- Live axle of a robot's driven wheel, which also turns the encoder. 10 a year.
- All distances run inboard from the face against which the motor's bell is screwed, in mm.
- Bell: 4 thick, 12 bore, three countersunk M4 screws on a 26 circle.
- Bearings: two 6001, inner rings (12 bore, 17.1 outside) from 7 to 15 and from 45 to 53, with a spacer between. They are to be clamped by a thin nut, in a 21 bore.
- Fixed stator: 40 inside, ends at 5. Fixed carrier: ends at 7.
- Beyond the nut, the leg leaves a hole of 11.5 from 59 to 63, then 9 to 66.5.
- Encoder's code wheel: 8 bore, 67 to 80; M3 set screw at 76.5.
- Tyre: 250 N at 6. Torque 3.5 N m, 273 rpm.

The encoder sits behind the leg, so the axle has to turn and reach through it. It steps down from the wheel inward, so bearings, spacer, nut and code wheel all go on from the inboard end.

A 35 mm flange, 6 mm thick, takes the bell's three screws and dips inside the stator. An 11.98 mm pilot centres the bell. Behind the flange a 16 mm collar presses on the outer bearing's inner ring alone and keeps the flange 1 mm off the fixed carrier.

The journal is 11.99 mm. It ends 0.5 mm inside the last ring, so the M10 x 1 nut clamps ring and spacer and not the axle's own shoulder. The tyre hangs only 5 mm outside a bearing's centre: 1.25 N m, or 7 MPa. Fits decide here, not strength.

The 7.98 mm tail carries the code wheel, with a flat for its set screw. 42CrMo4 is turned, hardened to 36 HRC, ground on the fits and blackened.

The part in build123d (millimetres):

```python
"""Wheel axle. Z runs outboard and the bell's face lies at Z = 173, so a distance in the brief is 173 - Z."""

import math
from build123d import *

def polar(radius, angle, about=(0, 0)):
    return about[0] + radius * math.cos(math.radians(angle)), about[1] + radius * math.sin(math.radians(angle))


LEAD_IN = 0.5
AXLE_SCREWS = [polar(13, 60 + 120 * k) for k in range(3)]
AXLE_STEPS = [(7.98, 93, 112), (10, 112, 120.5), (11.99, 120.5, 166), (16, 166, 167), (35, 167, 173), (11.98, 173, 176.5)]
AXLE_RELIEF = (8.4, 1.5)
AXLE_HOLE = (8, 7)
AXLE_FLAT = (3.5, 7.5)  # for the code wheel's set screw: from the axis, length
CUT = Mode.SUBTRACT


def bosses(places, w0, w1, d, mode=Mode.ADD):
    """Round bosses or holes that run outward."""
    with BuildSketch(Plane.XY.offset(min(w0, w1))) as section:
        with Locations(*places):
            Circle(d / 2)
    extrude(section.sketch, amount=abs(w1 - w0), mode=mode)


def block(xs, ys, zs, mode=Mode.ADD, r=0):
    """A block between three pairs of limits; r rounds its edges along Z."""
    with BuildSketch(Plane.XY.offset(min(zs))) as section:
        with Locations((sum(xs) / 2, sum(ys) / 2)):
            size = abs(xs[1] - xs[0]), abs(ys[1] - ys[0])
            RectangleRounded(*size, r) if r else Rectangle(*size)
    extrude(section.sketch, amount=abs(zs[1] - zs[0]), mode=mode)


def outline(points):
    """A face from its corners, each with or without a radius."""
    with BuildSketch() as face:
        with BuildLine():
            Polyline(*[p[:2] for p in points], close=True)
        make_face()
        for x, y, r in (p for p in points if len(p) > 2):
            fillet(face.vertices().sort_by_distance((x, y, 0))[0], r)
    return face.sketch


def turned(profile, mode=Mode.ADD, plane=Plane.XY):
    """A profile of (diameter, height) turned about the plane's normal."""
    section = plane * Plane.XZ.location * outline([(p[0] / 2, *p[1:]) for p in profile])
    revolve(section, Axis(plane.origin, plane.z_dir), mode=mode)


(tail, w0, w1), (thread, _, w2), (journal, _, w3), (collar, _, w4), (flange, _, w5), (pilot, _, w6) = AXLE_STEPS
neck, wide = AXLE_RELIEF
with BuildPart() as axle:
    turned([(0, w0), (tail - 1, w0), (tail, w0 + LEAD_IN), (tail, w1), (thread - 1, w1), (thread, w1 + LEAD_IN), (thread, w2 - wide), (neck, w2 - wide), (neck, w2),
            (journal - 1, w2), (journal, w2 + LEAD_IN), (journal, w3), (collar, w3), (collar, w4), (flange, w4), (flange, w5), (pilot, w5),
            (pilot, w6 - LEAD_IN), (pilot - 1, w6), (AXLE_HOLE[0], w6), (AXLE_HOLE[0], w6 - AXLE_HOLE[1]), (0, w6 - AXLE_HOLE[1] - 1.45)])
    bosses(AXLE_SCREWS, w4, w5, 4, CUT)
    block((-tail, -AXLE_FLAT[0]), (-tail, tail), (w0, w0 + AXLE_FLAT[1]), CUT)

result = axle.part
```
